This is the surface of a vacuum pad that touches the label. It holds the label by its printed side while the pad moves, then presses it onto a product.

- It lies on a soft foam cushion of 120 x 116 mm and is bonded to it.
- The cushion has 6 mm air holes, nine columns at 12.5 mm and six rows at 20 mm, centred on the pad.
- About 3.3 kPa of vacuum reaches each hole.
- Labels: 30 x 30 to 100 x 100 mm, the smallest weighing about 0.9 mN. They slide on from the edge, and glue at their borders must not stick.
- Pressing force up to 121 N; the foam has to go on yielding to uneven cartons.
- Yearly need: 200.

Stray glue decides the material: PTFE, which label glue doesn't cling to and on which the label slides easily. For the same reason it won't bond to foam, so I buy sheet with an etched, self-adhesive back and laser-cut it to 120 x 116 mm. At 1 mm it is thin enough to bend with the foam.

Each cushion hole gets a 2 mm hole at its centre. That supports a thin label almost everywhere, and the face can lie up to 2 mm off without closing a hole. At 3.3 kPa one hole holds 3.3 x 3.14 = 10 mN. The smallest label always covers at least two, so it is held with about 20 times its weight.

The part in FreeCAD (millimetres):

```python
"""Pad face. PTFE, to which no label's glue clings; it is bought with an etched, self-adhesive back."""

import FreeCAD as App
import Part
from FreeCAD import Vector

PAD_W = 120
PAD_H = 116
FACE_T = 1
GRID_COLUMNS, GRID_ROWS, GRID_X, GRID_Y = 9, 6, 12.5, 20
FACE_HOLE = 2
thickness = FACE_T
d = FACE_HOLE

layer = Part.makeBox(PAD_W, PAD_H, thickness, Vector(-PAD_W / 2, -PAD_H / 2, 0))
holes = []
for column in range(GRID_COLUMNS):
    for row in range(GRID_ROWS):
        x = (column - (GRID_COLUMNS - 1) / 2) * GRID_X
        y = (row - (GRID_ROWS - 1) / 2) * GRID_Y
        holes.append(Part.makeCylinder(d / 2, thickness + 2, Vector(x, y, -1)))
layer = layer.cut(Part.makeCompound(holes))

result = layer
Part.show(result)
```
